- Keeps a vise's screw in its sliding jaw, so that unscrewing draws the jaw open. It carries no clamping force, only the drag of the jaw and its slide.
- Datum: screw axis and the floor of a recess in the jaw's front, 71 mm across and 5 mm deep at its edge.
- Under the floor is a 42 mm pocket. The screw's 40 mm collar turns in it, 0.5 mm below the floor.
- From the collar forwards the screw has a groove, 24 mm in diameter and 6.5 mm wide. In front of that is a 40 mm head, forged in one with the screw.
- Tapped M5 holes in the floor: 27 mm from the axis, one at the top and two at 135 degrees either side of it. Nothing may stand out of the recess.
- The screw turns in it; greased, with some filings.

Both neighbours of the groove are 40 mm across and in one piece with the screw, so a closed ring can't be fitted. I use a horseshoe that goes on from the side. Its slot is 25 mm wide, 1 mm more than the groove's diameter, with rounded corners at the mouth.

Mild steel plate, 4.76 mm thick, is plenty for dragging a jaw. In the 6.5 mm groove it leaves 0.5 mm to the collar and about 1.2 mm to the head. It also lies below the rim of the recess.

The outside is 70 mm, so the recess locates it with 1 mm to spare. Countersunk M5 screws stay flush. Their sinks are 11.2 mm across and leave almost 2 mm of straight hole beneath. The slot opens downwards between the two lower screws. The blank is cut from plate, drilled, countersunk and zinc plated.

CAD program (FreeCAD, mm):

```python
"""Retainer."""

from math import cos, radians, sin, sqrt
import FreeCAD as App
import Part
from FreeCAD import Vector

EDGE = 3
GROOVE_D = 24
RETAINER_D = 70
RETAINER_T = 4.76
RETAINER_PLAY = 1
RETAINER_SCREW_R = 27
RETAINER_ANGLES = (-135, 0, 135)
RETAINER_HOLE_D, RETAINER_SINK_D = 5.5, 11.2  # for ISO 10642 M5
RETAINER_SCREWS = [(RETAINER_SCREW_R * sin(radians(a)), RETAINER_SCREW_R * cos(radians(a))) for a in RETAINER_ANGLES]

r = RETAINER_D / 2
slot_r = (GROOVE_D + RETAINER_PLAY) / 2
corner_y = -sqrt(r**2 - slot_r**2)

# Disc with a round-ended slot open towards -Y
left, right = Vector(-slot_r, corner_y, 0), Vector(slot_r, corner_y, 0)
slot_left, slot_right = Vector(-slot_r, 0, 0), Vector(slot_r, 0, 0)
profile = Part.Wire([
    Part.Arc(right, Vector(0, r, 0), left).toShape(),
    Part.LineSegment(left, slot_left).toShape(),
    Part.Arc(slot_left, Vector(0, slot_r, 0), slot_right).toShape(),
    Part.LineSegment(slot_right, right).toShape(),
])
retainer = Part.Face(profile).extrude(Vector(0, 0, RETAINER_T))

# Round the two corners at the mouth of the slot
corners = [e for e in retainer.Edges if e.BoundBox.YMax < -slot_r]
retainer = retainer.makeFillet(EDGE, corners)

# Countersunk screw holes
sink_depth = (RETAINER_SINK_D - RETAINER_HOLE_D) / 2  # 90 degree countersink
for x, y in RETAINER_SCREWS:
    hole = Part.makeCylinder(RETAINER_HOLE_D / 2, RETAINER_T, Vector(x, y, 0))
    sink = Part.makeCone(RETAINER_HOLE_D / 2, RETAINER_SINK_D / 2, sink_depth, Vector(x, y, RETAINER_T - sink_depth))
    retainer = retainer.cut(hole).cut(sink)

result = retainer
Part.show(result)
```
